- This is the oil cylinder of a small coil-over damper; a field robot has eight, so 16 are needed a year.
- Distances run down the axis from the damper's top eye.
- Above: a cap with an M14 x 1 internal thread. Its lower face is at 17, and a rubber disc inside it seals on the body's top at 11.
- Outside: a spring spacer with a 14.2 mm bore pushes upward at 29, with up to 40 N.
- Inside: a piston 9.9 mm across and 4.5 long on a 4 mm chromed rod. Stroke 36.5 mm. At full extension the piston's lower face is at 53 and must be stopped there.
- Rod seal: O-ring 4 x 1.5, shut in from below by a pressed bush, 8 mm across and 3.5 long.
- At full compression a rubber collar on the rod meets the body's lower end at 60.
- Four fifths full of silicone oil; the air in the rest makes room for the rod as it enters. Dust and stones outside.

The piston needs a smooth, round, oil-tight bore, so the body is turned from 6061-T6, reamed to 10 mm and anodised black against scratches. Stroke plus piston is 41 mm. The bore runs 42 mm, from the open top to a floor at 53 that stops the piston.

The outside is 14 mm, which leaves a 2 mm wall and slides into the spacer. A 20 mm collar from 17 to 29 serves both neighbours: the cap tightens on its upper face and the spacer bears on its lower one. The M14 x 1 thread ends in a relief groove, so the cap seats squarely.

The lower end is 7 mm thick. From below it is bored to 8 mm for the bush and then to 6.5 mm for the O-ring, which squeezes the 1.5 mm cord to 1.25. A 1.5 mm web remains above the seal, with a 4.1 mm hole for the rod. The O-ring goes in from outside, with no internal groove to cut.

CAD program (CadQuery, mm):

```python
"""Damper body. The origin is the top eye and z runs up, so the brief's distances are negative heights here."""

import cadquery as cq

CAP_END = 17
BODY_D = 14
BODY_BORE = 10
BODY_TOP, COLLAR_D, COLLAR_END, BORE_END, BODY_END = 11, 20, 29, 53, 60
SEAL_GROOVE = 6.5
SEAL_W = 2
GLAND_D = 8
GLAND_L = 3.5
ROD_D = 4


def bore(d, start, length):
    return cq.Workplane("XY", origin=(0, 0, start)).circle(d / 2).extrude(length)


def plain(d, start, end, edge=0.3):
    """The profile of a plain round with both edges broken."""
    return [(d / 2 - edge, start), (d / 2, start + edge), (d / 2, end - edge), (d / 2 - edge, end)]


def relief(d, shoulder, width, depth):
    """The groove in which a thread runs out, from its shoulder on."""
    return [(d / 2 - depth, shoulder), (d / 2 - depth, shoulder + width), (d / 2, shoulder + width)]


BODY_PROFILE = [
    *plain(BODY_D, -BODY_END, 0, 1)[:2],
    (BODY_D / 2, -COLLAR_END),
    (COLLAR_D / 2, -COLLAR_END),
    (COLLAR_D / 2, -CAP_END - 0.6),
    (COLLAR_D / 2 - 0.6, -CAP_END),
    *relief(BODY_D, -CAP_END, 1.5, 0.7),
    *plain(BODY_D, 0, -BODY_TOP, 0.7)[2:],
]
ROD_GUIDE = ROD_D + 0.1

body = (
    cq.Workplane("XZ")
    .polyline([(0, -BODY_END), *BODY_PROFILE, (0, -BODY_TOP)])
    .close()
    .revolve(360, (0, 0, 0), (0, 1, 0))
    .cut(bore(BODY_BORE, -BORE_END, BORE_END))
    .cut(bore(ROD_GUIDE, -100, 200))
    .cut(bore(SEAL_GROOVE, -BODY_END, GLAND_L + SEAL_W))
    .cut(bore(GLAND_D, -BODY_END, GLAND_L))
)

result = body
```
